A prosthetic leg must let go in twist before the thigh bone is hurt. Two spring-loaded rollers rest in notches of a hardened ring, and this part carries one roller and passes the spring force to it. Radii are from the ring's axis.

- Ring: 15 mm outside radius, notch flanks at 45°.
- Roller: 6 mm across and 4 long, with a 2.4 mm trunnion 2 long on each end. Its axis is parallel to the ring's and rests at radius 16.75.
- Housing: a radial bore of 9 mm, from radius 16.5 to about 24. Inside it, down to radius 15, a bush has a 9.2 mm hole.
- Disc springs, 12.5 outside and 6.2 inside, press on the back at radius 25.2 with 345 N at rest, and with about 725 N once the roller has moved out.
- The roller moves out 1.25 mm at each release and must turn freely.
- The flank pushes sideways about as hard as the spring pushes inward.
- Greased; some damp.
- 400 a year.

The side push is what could jam this part, so it is a plain round guided over most of its length: 8.96 mm across in the 9 mm bore and 10 long. Its front stands at radius 15.2, just clear of the ring.

The nose is a fork. A 4.2 mm slot takes the roller and is 4.85 deep, which leaves 0.3 mm behind the tread. The roller therefore turns on its thin trunnions and does not rub on the fork. The trunnions lie in 2.5 mm seats that are open to the front, so the roller drops in without a pin and the ring keeps it there. As a flank pushes back and sideways at once, the seats first bear 345 × √2 / (2 × 1.9 × 2.4) = 53 MPa. They bear most when the roller is out on the ring's round and the springs press straight in: 725 / (2 × 1.9 × 2.4) = 79 MPa, which is little for hardened 420.

The back stays flat and solid, wide enough for the springs' 6.2 mm inner edge. Stainless 420 is turned, forked, hardened and then ground on the outside, since both the seats and the guide slide under load.

The part in OpenSCAD (millimetres):

```openscad
// Twist plunger. z runs outward from the fork's front, which stands at radius 15.2; the roller's axis lies along y.

$fn = 96;

RING_D = 30;
TWIST_TRAVEL = 1.25;
ROLLER_D = 6;
ROLLER_L = 4;
TRUNNION_D = 2.4;
TRUNNION_SEAT = 2.5;
ROLLER_R = RING_D / 2 + ROLLER_D / 2 - TWIST_TRAVEL;
TWIST_BORE = 9;
PLUNGER_FROM = 15.2;
PLUNGER_TO = 25.2;

// A plain round with both ends chamfered.
module pin_section(d, start, end, edge) {
    polygon([
        [0, start], [d / 2 - edge, start], [d / 2, start + edge],
        [d / 2, end - edge], [d / 2 - edge, end], [0, end]
    ]);
}

module plunger_section() {
    pin_section(TWIST_BORE - 0.04, 0, PLUNGER_TO - PLUNGER_FROM, 0.3);
}

module slot_overall(length, width) {
    hull()
        for (side = [-1, 1])
            translate([0, side * (length - width) / 2])
                circle(d = width);
}

centre = ROLLER_R - PLUNGER_FROM;

difference() {
    rotate_extrude()
        plunger_section();
    rotate([90, 0, 0])
        linear_extrude(2 * TWIST_BORE, center = true)
            slot_overall(2 * centre + TRUNNION_D, TRUNNION_SEAT);
    cube([2 * TWIST_BORE, ROLLER_L + 0.2, 2 * centre + ROLLER_D + 0.6], center = true);
}
```
